The rear bearing of a servo motor, 35 mm outside, stands 0.2 mm proud of its seat's flat face and must be held in against 222 N of thrust by its outer ring, whose face begins at 28.6 mm. Taking that flat face as datum, three M3 threads lie on a 43 mm circle, 120° apart, and midway between them on the same circle stand three pillars 7 mm across; a 3 mm post stands on a 46 mm circle, midway between a thread and a pillar, and within the ring a 22 mm holder spins. A circle of 52 mm and a height of 6.5 mm are free, screw heads included, in a dry space at 100 °C, and 50,000 are needed a year.

The thrust is only 74 N a screw, so a flat plate will do: 1.5 mm of DC01, pierced and blanked, tumbled and zinc plated.

It is a ring with three lobes of 4 mm radius round the screw holes. The 28 mm bore reaches just past the inner edge of the outer ring's face, so the whole face is covered, and the spinning holder has 3 mm all round. Between the lobes the rim is scooped out round the pillars, which it clears by about 0.3 mm; 3.7 mm of ring is left there at the narrowest. The post stands 2 mm clear of the rim.

The plate needs no step. Because the bearing stands 0.2 mm proud, the screws pull the plate onto the bearing before it can touch the seat's face, so the clamping force goes where it is wanted.

The model, in FreeCAD:

```python
"""Clamp plate. z runs toward the bearing: the face at z = 1.5 lies on it, 0.2 mm above the seat's flat face."""

import FreeCAD as App
import Part
from FreeCAD import Vector

M3_CLEAR = 3.4
BOSS_CIRCLE = 43
CLAMP_T, CLAMP_OD, CLAMP_ID, CLAMP_LOBE_R = 1.5, 39, 28, 4
PILLAR_D = 7

ORIGIN = Vector(0, 0, 0)
Z = Vector(0, 0, 1)


def polar(shape, start):
    """Three copies of the shape about the z axis, the first turned by start degrees."""
    return [shape.rotated(ORIGIN, Z, start + i * 120) for i in range(3)]


# the lobe is drawn on -x so that its seam faces inward and vanishes in the disc
lobe = Part.makeCylinder(CLAMP_LOBE_R, CLAMP_T, Vector(-BOSS_CIRCLE / 2, 0, 0))
relief = Part.makeCylinder(PILLAR_D / 2 + 4.3, CLAMP_T + 2, Vector(BOSS_CIRCLE / 2 + 4, 0, -1))
hole = Part.makeCylinder(M3_CLEAR / 2, CLAMP_T + 2, Vector(BOSS_CIRCLE / 2, 0, -1))
bore = Part.makeCylinder(CLAMP_ID / 2, CLAMP_T + 2, Vector(0, 0, -1))

plate = Part.makeCylinder(CLAMP_OD / 2, CLAMP_T).multiFuse(polar(lobe, 180)).removeSplitter()
plate = plate.cut(polar(relief, 60))  # clear of the pillars

# upright edges where the lobes and reliefs meet the disc
corners = [e for e in plate.Edges if abs(e.CenterOfMass.z - CLAMP_T / 2) < 0.01]
plate = plate.makeFillet(2, corners)

plate = plate.cut([bore] + polar(hole, 0))

result = plate
Part.show(result)
```
